Three spur gears in a row drive a robot's wrist, and this part closes their grease-filled case and carries the middle gear. Sizes are from the wrist's pitch axis, along the line of gears. The outer gears are centred at 0 and 250 mm and have a pitch radius of 40 mm; the middle one must stand at 125 mm. It runs on a pin that needs a 20 mm seat and an M10 screw, and its bearings centre 24 mm inside the case's face. The motor peaks at 55 N m. The face is rounded to 174 mm radius about 0 and 142 mm about 275 mm; the gear room inside it to 152 and 120 mm. Outside are dust and splashing water. One per robot, 120 a year.

Both meshes push the middle gear the same way: 2 × 55 / 0.040 = 2.75 kN. At 24 mm that is 66 N m of bending on the cover, which must also hold the gear's place. Sheet would flex, so it is milled from 18 mm 6061-T6 plate.

The pin sits in a 20 mm seat, 8 mm deep, and is drawn against the inner face by the M10 screw from outside. Two 6 mm dowels far apart locate the cover on the case, since screws in clearance holes would let the gears' centres wander.

A groove 4 mm wide and 2.3 mm deep follows the gear room and takes a 3 mm O-ring cord. It runs inside the nine M6 screws, so grease can't reach their holes.

The bottom port takes a grease nipple and the top one a drain plug, both 118 mm from the axis. The outer edge is chamfered by 4 mm.

CAD program (FreeCAD, mm):

```python
"""Pitch cover. Its inner face lies on z = 0, x runs from the pitch axis along the line of gears, and y points down on the robot."""

import math
import FreeCAD as App
import Part
from FreeCAD import Vector

UP = Vector(0, 0, 1)
LEAD_IN = 1
DOWEL_PLAY = 0.1
CLEARANCE = {3: 3.4, 4: 4.5, 5: 5.5, 6: 6.6, 8: 9, 10: 11, 12: 13.5, 16: 17.5, 20: 22}


def polar(radius, angle, centre=(0, 0)):
    return centre[0] + radius * math.cos(math.radians(angle)), centre[1] + radius * math.sin(math.radians(angle))


def belt(*circles):
    """A face wrapped anticlockwise round circles (u, v, radius); a negative radius is a hollow."""
    outs = []
    for (u0, v0, r0), (u1, v1, r1) in zip(circles, circles[1:] + circles[:1]):
        outs.append(math.degrees(math.atan2(v1 - v0, u1 - u0) - math.acos((r0 - r1) / math.hypot(u1 - u0, v1 - v0))))
    edges = []
    for k, (u, v, r) in enumerate(circles):
        turn = (outs[k] - outs[k - 1]) % 360
        if r < 0:
            turn -= 360
        start, middle, end = [Vector(*polar(r, angle, (u, v)), 0) for angle in (outs[k - 1], outs[k - 1] + turn / 2, outs[k])]
        u1, v1, r1 = circles[(k + 1) % len(circles)]
        following = Vector(*polar(r1, outs[k], (u1, v1)), 0)
        edges += [Part.Arc(start, middle, end).toShape(), Part.LineSegment(end, following).toShape()]
    return Part.Face(Part.Wire(edges))


def drilled(spots, d, start, end):
    """Cylinders at spots (x, y), d across, from z = start to z = end."""
    return [Part.makeCylinder(d / 2, end - start, Vector(x, y, start)) for x, y in spots]


GROOVES = {2: (2.7, 1.5), 3: (4, 2.3), 4: (5.4, 3.1)}  # width and depth for a cord: squeezed by a quarter, filled to three quarters
PITCH_GEAR, PITCH_IDLER = (2.5, 32), (2.5, 68)  # module and teeth


def centres(a, b):
    return a[0] * (a[1] + b[1]) / 2


CASE_R = 178
PITCH_MOTOR_X = 2 * centres(PITCH_GEAR, PITCH_IDLER)
CASE_OUTLINE = [(0, 0, CASE_R), (178, -250, -114), (PITCH_MOTOR_X + 25, 0, 146), (178, 250, -114)]
GEAR_ROOM = [(0, 0, 152), (178, -250, -138), (PITCH_MOTOR_X + 25, 0, 120), (178, 250, -138)]
PITCH_COVER_SCREWS = [polar(165, angle) for angle in (70, 125, 180, 235, 290)] + [polar(133, angle, (PITCH_MOTOR_X + 25, 0)) for angle in (-85, -30, 30, 85)]
PITCH_DOWELS, DOWEL = [polar(166, 152), polar(134, 0, (PITCH_MOTOR_X + 25, 0))], (6, 20, 12)  # they locate the cover, which carries the idler: diameter, length, depth in the case
IDLER_SPIGOT = (20, 8)
PITCH_COVER_T = 18
PITCH_COVER_EDGE = 4
PITCH_COVER_OUTLINE = [(u, v, r - 4) for u, v, r in CASE_OUTLINE]
PITCH_PORTS = [(0, 118), (0, -118)]  # grease nipple and drain
PITCH_COVER_CORD, PITCH_COVER_GROOVE = 3, [(u, v, r + 5) for u, v, r in GEAR_ROOM]  # an O-ring round the gear room, inside the screws
PITCH_COVER_DOWELS = drilled([(x, -z) for x, z in PITCH_DOWELS], DOWEL[0] + DOWEL_PLAY, -1, DOWEL[1] - DOWEL[2] + 3)
PITCH_COVER_HOLES = [
    *drilled(PITCH_COVER_SCREWS, CLEARANCE[6], -2, PITCH_COVER_T + 1),  # cover screws
    *drilled([(PITCH_MOTOR_X / 2, 0)], CLEARANCE[10], -2, PITCH_COVER_T + 1),  # idler screw
    *drilled(PITCH_PORTS, 10, -2, PITCH_COVER_T + 1),  # grease ports, M10 x 1
]

# idler pin seat
d, depth = IDLER_SPIGOT
at = Vector(PITCH_MOTOR_X / 2, 0, 0)
IDLER_SEAT = Part.makeCone(d / 2 + LEAD_IN, d / 2, LEAD_IN, at).fuse(
    Part.makeCylinder(d / 2, depth - LEAD_IN, at + UP * LEAD_IN)
)

cover = belt(*PITCH_COVER_OUTLINE).extrude(UP * PITCH_COVER_T)
cover = cover.makeChamfer(PITCH_COVER_EDGE, [e for e in cover.Edges if e.CenterOfMass.z > PITCH_COVER_T - 0.01])

width, depth = GROOVES[PITCH_COVER_CORD]
outer = belt(*[(u, v, r + width / 2) for u, v, r in PITCH_COVER_GROOVE]).extrude(UP * depth)
inner = belt(*[(u, v, r - width / 2) for u, v, r in PITCH_COVER_GROOVE]).extrude(UP * depth)
cover = cover.cut(outer.cut(inner))

cover = cover.cut(IDLER_SEAT)
cover = cover.cut(PITCH_COVER_DOWELS + PITCH_COVER_HOLES)

result = cover
Part.show(result)
```
